Behind two four-outlet blocks of a power strip, three metal rails must be shut in and kept apart; this part does that, 6,000 times a year. Take the middle between the blocks, on the plane of their undersides, as datum. The blocks centre 54.25 mm either way. Each takes four 2.9 mm screws, 13.2 mm off the centreline, at 23.6 mm before and 26.4 mm beyond its own centre. The rails are channels 4 mm wide, 7.8 mm high and 192.5 mm long, 7 mm apart, the outer two shifted 2 mm beyond the datum and the middle one 2 mm before it. At the end before the datum each has a 6.3 × 0.8 mm tab that must stick out 8 mm to the rear; the tab's middle lies 100.4 mm before the rail's own and 1.6 mm left of the rail's centreline, seen from the front with the end beyond the datum up. The sheet that holds the blocks has its rear face 16.6 mm in front of the datum. Its windows are 33.4 mm wide, the blocks behind it 32.8 mm, and it is flat to 18.8 mm off the centreline. Plugs pull with 50 N. Lines carry 240 V and need 2.5 mm of creepage.

The part insulates, supports the rails and clamps the blocks to the sheet. I mould it in PA6-GF30 V0, since it touches live metal.

Three channels, 4.2 mm wide at the bottom, leave the rails 0.2 mm of play and walls of 2.8 mm between them. The body is 22.8 mm wide and 9.4 mm deep, so 1.6 mm of plastic lies under the rails. Slots of 1 × 6.7 mm let the tabs out.

Four cross lugs carry the eight screw holes. At their ends stand props 16.8 mm high, which bear on the rear of the sheet. A 50 N pull passes through screws and props into the sheet. The blocks' undersides lie 16.6 mm behind the sheet, so 0.2 mm stays open between them and the body, and tightening the screws draws the blocks' flanges against the front. With props of 16.6 mm the lugs would meet the undersides just as the props meet the sheet, and props moulded 0.1 mm short would leave the blocks that much loose. The rails can lift by the same 0.2 mm, so they don't hold the blocks off either. The body's rear lies 0.2 + 9.4 = 9.6 mm behind the datum, and the tabs stick out 8 mm with the rails against the blocks.

From a rail to a screw there are 13.2 - 1.45 - 9 = 2.75 mm, just above the creepage asked. All openings lie along the mould's travel and need no slides.

CAD program (FreeCAD, mm):

```python
"""Outlet back. Shuts three rails in under two bodies; its screws clamp the cover between their flanges and its props.

The cover is the brief's sheet. z = 0 lies on its front face, 17.6 mm in front of the brief's datum.
"""

from math import radians, tan
import FreeCAD as App
import Part
from FreeCAD import Vector

T = 1
BOSS_H = 18
PIN_X, PIN_Y = 7, 2
WALL = 1.6
DRAFT = 0.5
PITCH = 25
BLOCK_PITCH = 108.5
FLANGE_T = 2
PINS = [(-PIN_X, PIN_Y), (0, -PIN_Y), (PIN_X, PIN_Y)]  # line, earth, line
DRAW = 0.2  # gap under the bodies, so that the screws draw their flanges onto the cover
FLOOR = FLANGE_T - BOSS_H - WALL - DRAW  # the back's front face, on which the props stand, below the cover's face
BANK_BLOCKS = (-BLOCK_PITCH / 2, BLOCK_PITCH / 2)
NOOK_X, NOOK_Y = 13.2, 1.4  # the screws stand in the nooks between outlets
NOOKS = [(side * NOOK_X, NOOK_Y + y) for y in (-PITCH, PITCH) for side in (-1, 1)]
BANK_NOOKS = [(x, block + y) for block in BANK_BLOCKS for x, y in NOOKS]
TAPPING_HOLE = 3.2
BLADE_W = 6.3
BLADE_T = 0.8
RAIL_W = 4
RAIL_H = 7.8
RAIL_L = 192.5
RAIL_T = BLADE_T
RAIL_PLAY = 0.2
TAB_GAP = 1
TAB_X, TAB_Y = (RAIL_T - RAIL_W) / 2, -RAIL_L / 2 - TAB_GAP - BLADE_W / 2
BACK_W, BACK_T, BACK_WALL = 22.8, 9.4, 2.2
CHANNEL_FROM, CHANNEL_TO = TAB_Y - BLADE_W / 2 - PIN_Y - RAIL_PLAY, RAIL_L / 2 + PIN_Y + RAIL_PLAY
CHANNEL_L, CHANNEL_Y = CHANNEL_TO - CHANNEL_FROM, (CHANNEL_FROM + CHANNEL_TO) / 2
LUG_X, LUG_L, PROP_T = 18.3, 6.4, 1.8
LUG_YS = [y for x, y in BANK_NOOKS if x > 0]
BACK_R = 2


def rectangle(x, y, z, size_x, size_y):
    """Rectangular wire centred on x, y."""
    dx, dy = size_x / 2, size_y / 2
    return Part.makePolygon([
        Vector(x - dx, y - dy, z),
        Vector(x + dx, y - dy, z),
        Vector(x + dx, y + dy, z),
        Vector(x - dx, y + dy, z),
        Vector(x - dx, y - dy, z),
    ])


def drafted_block(x, y, size_x, size_y, height, draft):
    """Block that narrows away from the floor; a negative height goes down."""
    narrowing = 2 * abs(height) * tan(radians(draft))
    base = rectangle(x, y, FLOOR, size_x, size_y)
    end = rectangle(x, y, FLOOR + height, size_x - narrowing, size_y - narrowing)
    return Part.makeLoft([base, end], True, True)


def back_outline(z, radius):
    """Outline of the back, whose corner centres stay put as the radius shrinks."""
    dx, dy = BACK_W / 2 - BACK_R, CHANNEL_L / 2 + BACK_WALL - BACK_R
    corners = [(dx, dy, 0), (-dx, dy, 90), (-dx, -dy, 180), (dx, -dy, 270)]
    arcs = [
        Part.makeCircle(radius, Vector(x, CHANNEL_Y + y, z), Vector(0, 0, 1), angle, angle + 90)
        for x, y, angle in corners
    ]
    edges = []
    for arc, following in zip(arcs, arcs[1:] + arcs[:1]):
        start = arc.valueAt(arc.LastParameter)
        end = following.valueAt(following.FirstParameter)
        edges += [arc, Part.makeLine(start, end)]
    return Part.Wire(edges)


def rail_room():
    """Channels for the rails, slots for their tabs and holes for the screws."""
    flare = 2 * RAIL_H * tan(radians(DRAFT))
    channels = [
        drafted_block(
            x, CHANNEL_Y, RAIL_W + RAIL_PLAY + flare, CHANNEL_L + flare, -RAIL_H, DRAFT
        )
        for x in (-PIN_X, 0, PIN_X)
    ]
    slot_x, slot_y = BLADE_T + RAIL_PLAY, BLADE_W + 2 * RAIL_PLAY
    slots = [
        Part.makeBox(
            slot_x,
            slot_y,
            BACK_T - RAIL_H,
            Vector(x + TAB_X - slot_x / 2, y + TAB_Y - slot_y / 2, FLOOR - BACK_T),
        )
        for x, y in PINS
    ]
    holes = [
        Part.makeCone(
            TAPPING_HOLE / 2 + BACK_T * tan(radians(DRAFT)),
            TAPPING_HOLE / 2,
            BACK_T,
            Vector(x, y, FLOOR),
            Vector(0, 0, -1),
        )
        for x, y in BANK_NOOKS
    ]
    return channels[0].multiFuse(channels[1:] + slots + holes)


back = Part.makeLoft(
    [
        back_outline(FLOOR, BACK_R),
        back_outline(FLOOR - BACK_T, BACK_R - BACK_T * tan(radians(1))),
    ],
    True,
    True,
)

lugs = [drafted_block(0, y, 2 * LUG_X, LUG_L, -BACK_T, 1) for y in LUG_YS]

props = [
    drafted_block(side * (LUG_X - PROP_T / 2), y, PROP_T, LUG_L, -FLOOR - T, DRAFT)
    for y in LUG_YS
    for side in (-1, 1)
]

result = back.multiFuse(lugs + props).removeSplitter().cut(rail_room()).removeSplitter()
Part.show(result)
```
